In the cuff of a lifting aid, a round forearm sleeve lies at a slant in a padded shell. Fill the gap between them, so that the arm rests on the cuff's whole length.

The datum is the cuff's mounting screw, in the middle of the pad's floor. The pad reaches from about 90 mm below it to 88 mm above. Its floor is flat for 20 mm across and then curves up with a radius of 33 mm. The sleeve is 86 mm in outside diameter. It touches the floor 88 mm above the datum and rises from it by 11° towards the lower end.

The forearm presses with up to 123 N and, when it is steep, drags along the cuff with up to as much; straps take the pull away from the cuff. The filling is glued to the pad, and holds the sleeve by hook-and-loop tape, so that the sleeve can be set along the forearm. It gets damp with sweat. We need 200 a year.

The gap grows from nothing at the top to more than 30 mm at the bottom, so this has to be a wedge with a hollow face. I rout it from a block of firm closed-cell foam, which does not soak up sweat. The block is taped to the table; 200 a year would not pay for a mould.

It is 40 mm wide and 152 mm long, from 80 mm below the screw to 72 mm above. It stops short of the touching point, where it would run out to a feather edge. Along the middle it is 3 mm thick at the top and 33 mm at the bottom. The hollow has the sleeve's own radius of 43 mm, which makes the edges 5 mm thicker and keeps the arm from rolling.

The back is flat. Its edges sink about 1.5 mm into the soft pad where the floor curves up. Over 40 × 152 mm the load is only 20 kPa, whether it presses or shears. Against the shear, the whole back is glued to the pad, and the hollow is taped to the sleeve. The corners have a 10 mm radius.

The model, in CadQuery:

```python
"""Cuff wedge."""

import cadquery as cq

CUFF_R = 33
CUFF_FLAT = 20
SLEEVE_R = CUFF_R + CUFF_FLAT / 2
SLEEVE_L = 256
SLEEVE_SLANT = 11
SLEEVE_TOUCH = 88
WEDGE_W, WEDGE_Z, WEDGE_CORNER = 40, (-80, 72), 10  # beds the slanted sleeve on the whole length of the cuff

sleeve = (
    cq.Workplane("XY")
    .center(0, SLEEVE_R)
    .circle(SLEEVE_R)
    .extrude(SLEEVE_L, both=True)
    .rotate((0, 0, 0), (1, 0, 0), SLEEVE_SLANT)
    .translate((0, 0, SLEEVE_TOUCH))
)

wedge = (
    cq.Workplane("XY", origin=(0, 0, sum(WEDGE_Z) / 2))
    .box(WEDGE_W, SLEEVE_R, WEDGE_Z[1] - WEDGE_Z[0], centered=(True, False, True))
    .edges("|Y")
    .fillet(WEDGE_CORNER)
    .cut(sleeve)
)

result = wedge
```
